In a palm-sized vibrating robot, a 20 mm coin cell of 2.5 g has to be held above a flat wooden deck and still come off by hand. Measured from the deck's tail tip, the cell's centre is at 9 on the centre line; its flat minus face, 16 across, looks down. The deck's tail has a 5 mm radius and a 1 mm rounded edge, and widens to 13 at 12 from the tip. A wire 0.6 thick comes in from one side under the cell. Its sleeve ends at 13.6, 5.3 off the centre line, and 10 mm of bare 0.25 strand runs on across the minus face and must stay pressed against it. A thumb presses on the cell with 5 N at 3.8 from the tip. Shaking pulls sideways with about 0.2 N. The space under the cell may be 1 to 3 mm high. 20,000 a year are needed, for indoors. The cell lies open, so the robot is no toy for small children.

One piece has to hold the cell, let it go again and act as a contact spring, so I choose double-sided foam tape, die-cut on its liner. At 2 mm thick it takes the whole 0.25 strand at an eighth of its height and pushes it back against the cell. It also leaves room for the 0.6 sleeve beside it.

The width is 10, so the sleeve ends alongside the foam and doesn't prop the cell up. The length is 15.5, from 1 to 16.5 mm from the tail, nearly the full minus face. The thumb at 3.8 therefore presses above foam; a short pad in the middle would let the cell tip.

Square rear corners would hang over the round tail, so they get a 4 mm radius; the front ones get 0.5. The area is about 148 mm², less a sliver above the deck's rounded edge, and 0.2 N of shaking is only 0.001 MPa on it. Repeated peeling will wear out the tack. The pad also lets the cell go to any hand, and a swallowed lithium cell can kill a small child, so the robot must carry a warning and be kept out of small children's reach.

CAD program (build123d, mm):

```python
"""Cell pad. Origin under the middle of its front edge, 16.5 from the deck's tail tip; x runs back to the tail, whose round end the rear follows."""

from build123d import *

PAD_W = 10
PAD_T = 2
PAD_CORNER_R = 0.5
PAD_L, PAD_TAIL_R = 15.5, 4  # it runs back under the place where the thumb presses, so that the cell doesn't tip

with BuildPart() as pad:
    with BuildSketch() as outline:
        Rectangle(PAD_L, PAD_W, align=(Align.MIN, Align.CENTER))
        fillet(outline.vertices().group_by(Axis.X)[-1], PAD_TAIL_R)
        fillet(outline.vertices().group_by(Axis.X)[0], PAD_CORNER_R)
    extrude(amount=PAD_T)

result = pad.part
```
